Each end of a lifting arm's vertical pivot turns in a sealed, maintenance-free spherical plain bearing, 30 × 47 mm, outer ring 18 mm wide. This part holds one bearing against a welded steel bracket.

Datum: the bracket's face, on the pivot axis.
- Bearing centre 18 mm from the face; the shaft's end comes to 5 mm from it.
- The turning arm begins 32 mm from the face.
- The bracket, 19.05 mm thick with a nose of 54 mm radius, has four 9 mm bolt holes at 45° and two 8 mm pin holes at 90° and 270°, all on a 76 mm circle.
- Spring pins, 28 mm long, reach 14 mm into this part. It must come off again without pulling them out.
- 14 kN radially; 2.1 kN towards the bracket.
- Yard dust and rain. 80 a year.

I turn this from S355 bar as a short cup, 94 mm across and 30 mm high. The seat is bored to 46.98 mm for a light press on the bearing's ring, in the same chucking as its shoulder, so the ring sits square.

The ring rests on a shoulder 9 mm from the bracket, which puts its centre at 18 mm and takes the 2.1 kN. Below the shoulder a 42 mm recess clears the tilting ball and the shaft's end. A 3 mm floor shuts out dirt from the bracket's side; on the arm's side the bearing's own seals must do so.

At the pivot's lower end the cup stands mouth up. Its rim is at 30 mm and the ring's top at 27 mm, so without a drain, rain that creeps in under the arm would stand 3 mm deep on the bearing. A groove across the rim at 0°, from the seat to the outside, lets it out. It is 4 mm wide and 3 mm deep, down to the ring's top, and passes midway between two bolts.

The two pins take the 14 kN, so the bolts only clamp. Their holes go right through: at 30 mm the housing is longer than a pin, and a pin punched on disappears into it and frees the joint. A 9.5 mm countersink helps each pin across. The four M8 threads are blind, 18 mm long.

CAD program (FreeCAD, mm):

```python
"""Bearing housing."""

import math
import FreeCAD as App
import Part
from FreeCAD import Vector

PITCH = {8: 1.25}  # ISO metric coarse


def sin(degrees):
    return math.sin(math.radians(degrees))


def cos(degrees):
    return math.cos(math.radians(degrees))


def ring_of(diameter, count, first=0):
    return [(diameter / 2 * cos(first + 360 * k / count), diameter / 2 * sin(first + 360 * k / count)) for k in range(count)]


def plain(at, d, wall, sink):
    return [Part.makeCylinder(d / 2, wall, at),
            Part.makeCone(sink / 2, d / 2, (sink - d) / 2, at)]


def tapped(at, size, length):
    """Threaded for that length; a blind hole is drilled three pitches deeper."""
    d = round(size - PITCH[size] + 0.01, 1)
    return [Part.makeCylinder(d / 2, length + 3 * PITCH[size], at),
            Part.makeCylinder(size / 2, length, at)]


def half_section(points):
    """Face on the XZ plane from rows of diameter and height."""
    corners = [Vector(d / 2, 0, z) for d, z in points]
    return Part.Face(Part.makePolygon(corners + corners[:1]))


BALL_OD, BALL_RING_W = 47, 18
BALL_SEAT = BALL_OD - 0.02
HOUSING_D, HOUSING_H, HOUSING_FLOOR, HOUSING_RECESS, HOUSING_SEAT, HOUSING_PCD = 94, 30, 3, 42, 9, 76
HOUSING_BOLTS, HOUSING_DOWELS = ring_of(HOUSING_PCD, 4, 45), ring_of(HOUSING_PCD, 2, 90)
BEARING_HOUSING = [
    # outside, with chamfers of 0.5 at the bottom and 1 at the top
    (0, 0), (HOUSING_D - 2 * 0.5, 0), (HOUSING_D, 0.5),
    (HOUSING_D, HOUSING_H - 1), (HOUSING_D - 2 * 1, HOUSING_H),
    # inside, with a chamfer of 1 at the mouth
    (BALL_SEAT + 2 * 1, HOUSING_H), (BALL_SEAT, HOUSING_H - 1), (BALL_SEAT, HOUSING_SEAT),
    (HOUSING_RECESS, HOUSING_SEAT), (HOUSING_RECESS, HOUSING_FLOOR), (0, HOUSING_FLOOR),
]
DOWEL_D = 8
DOWEL_SINK = 9.5
DRAIN_W, DRAIN_DEPTH = 4, HOUSING_H - HOUSING_SEAT - BALL_RING_W  # down to the ring's top, as the lower housing stands mouth up in the rain
HOUSING_BORES = [tapped(Vector(x, y, 0), 8, 18) for x, y in HOUSING_BOLTS] + [plain(Vector(x, y, 0), DOWEL_D, HOUSING_H, DOWEL_SINK) for x, y in HOUSING_DOWELS]

piece = half_section(BEARING_HOUSING).revolve(Vector(0, 0, 0), Vector(0, 0, 1), 360)
for bore in HOUSING_BORES:
    for tool in bore:
        piece = piece.cut(tool)

drain = Part.makeBox(HOUSING_D, DRAIN_W, DRAIN_DEPTH, Vector(0, -DRAIN_W / 2, HOUSING_H - DRAIN_DEPTH))
piece = piece.cut(drain)  # drain across the rim, on one side only

result = piece.removeSplitter()
Part.show(result)
```
